- Needed: 150 a year, for the lower end of a vertical ball screw that is fixed at its top.
- Datum: the screw's axis, and the block's upper face. The mounting flat is 70 behind the axis and 154 wide.
- Flat's holes: M12 at ±58 and 8 mm dowels at ±24, all 17.5 below the upper face.
- Bearing: 25 × 52 × 15, its upper side 17 below the face. The screw's 32 mm collar comes in from above, and a 40 mm locknut sits below the bearing.
- The outer ring must be able to slide as the screw warms.
- A slide passes 37 in front of the axis.
- A 50 × 37 rubber buffer is glued to the upper face. If the limit switches fail, the nut presses on it with up to 9.9 kN.
- Greased, behind covers.

In normal running this block only steadies the screw, so a plain profile 35 mm thick is enough. It is milled from grey iron bar, since one per machine doesn't pay for a pattern.

The seat is bored 52.02 mm, a sliding fit, and 20 mm deep from below. The ring has 2 mm free above it and 3 mm below. Even a 500 mm screw grows only 0.12 mm in 20 K. The hole above is 36 mm, which carries the whole buffer and leaves 2 mm around the collar. A 44 mm hole would pass the collar more freely, but only 3 mm of the buffer's 6.5 mm wall would rest on the block, and 9.9 kN could squeeze the rest down the hole against the screw.

The slide sets the front: 35 mm from the axis leaves 2 mm of air and a 9 mm wall over the bearing. The corners are bevelled, and 9 mm fillets lead into the 22 mm foot.

The buffer load is the weak point. Two M12 bolts at 40 kN each keep the foot closed up to 80 × 35 / 6 = 467 N m, or 6.7 kN on the buffer. At 9.9 kN it is partly open, but it tips only at 20 kN. I accept that for a double fault.

The part in build123d (millimetres):

```python
"""Tail block. Holds the Z screw's floating bearing.

The origin lies on the screw's axis in the upper face, with z up. The mounting flat looks toward -y, so FRONT in this program is the block's back.
"""

from build123d import *

UP = (0, 0, 1)
DOWN = (0, 0, -1)
RIGHT = (1, 0, 0)
FRONT = (0, -1, 0)
SIDES = (1, -1)
SHEET = 2
LEAD_IN = 0.5
CLEAR = {3: 3.4, 4: 4.5, 5: 5.5, 6: 6.6, 8: 9, 10: 11, 12: 13.5, 16: 17.5}
DOWEL_D, DOWEL_DEPTH, REAMED = 8, 12, 0.2  # m6 dowels in H7 holes, drilled 0.2 under
CENTRE_H = 70
FOOT_W, FOOT_T, FOOT_BOLT = 144, 22, 58
DRIVE_DOWEL_X = 24
TAIL_L, TAIL_SHOULDER, TAIL_HALF, SCREW_WAY = 35, 17, 38, 36  # the way clears the 32 collar, and is narrower than the buffer's 37 bore
TAIL_BEARING = (25, 33.6, 52, 15)  # deep-groove bearing 6205: bore, inner ring, outside, width
TAIL_SEAT, TAIL_FLOAT = TAIL_BEARING[2] + 0.02, 2  # G7; the outer ring slides in its seat as the Z screw warms


def seat(point, out):
    """The place of a part whose +z looks out of a face; on a wall its +y is up."""
    level = Vector(UP).cross(Vector(out))
    return Plane(tuple(point), level if level.length else RIGHT, tuple(out)).location


def seats(points, out):
    return [seat(p, out) for p in points]


def opposite(way):
    return tuple(-v for v in way)


def both_sides(half):
    """A symmetric outline from its right half."""
    return [*half, *[(-u, v) for u, v in half[::-1]]]


def bosses(points, out, d, height, mode=Mode.ADD):
    with Locations(*seats(points, out)):
        Cylinder(d / 2, height, align=(Align.CENTER, Align.CENTER, Align.MIN), mode=mode)


def holes(points, out, d, depth=SHEET):
    """Holes into the face that looks toward out."""
    bosses(points, opposite(out), d, depth, Mode.SUBTRACT)


def dowel_holes(points, out):
    holes(points, out, DOWEL_D, DOWEL_DEPTH + 1)
    holes(points, out, DOWEL_D - REAMED, DOWEL_DEPTH + 3)


def lead_ins(points, out, d):
    with Locations(*seats(points, out)):
        Cone(d / 2, d / 2 + LEAD_IN, LEAD_IN, align=(Align.CENTER, Align.CENTER, Align.MAX), mode=Mode.SUBTRACT)


def tail_holes(y, at=0):
    return [(s * FOOT_BOLT, y, -at - TAIL_L / 2) for s in SIDES]


def tail_dowels(y, at=0):
    return [(s * DRIVE_DOWEL_X, y, -at - TAIL_L / 2) for s in SIDES]


foot = FOOT_T - CENTRE_H
with BuildPart() as part:
    with BuildSketch() as plan:
        Polygon(*both_sides([(FOOT_W / 2, -CENTRE_H), (FOOT_W / 2, foot), (TAIL_HALF, foot), (TAIL_HALF, 20), (23, 35)]), align=None)
        fillet([v for v in plan.vertices() if abs(v.X) == TAIL_HALF and v.Y == foot], 9)
    extrude(amount=-TAIL_L)
    holes([(0, 0, 0)], UP, SCREW_WAY, TAIL_L)
    holes([(0, 0, -TAIL_L)], DOWN, TAIL_SEAT, TAIL_L - TAIL_SHOULDER + TAIL_FLOAT)
    lead_ins([(0, 0, -TAIL_L)], DOWN, TAIL_SEAT)
    holes(tail_holes(-CENTRE_H), FRONT, CLEAR[12], FOOT_T)
    dowel_holes(tail_dowels(-CENTRE_H), FRONT)

result = part.part
```
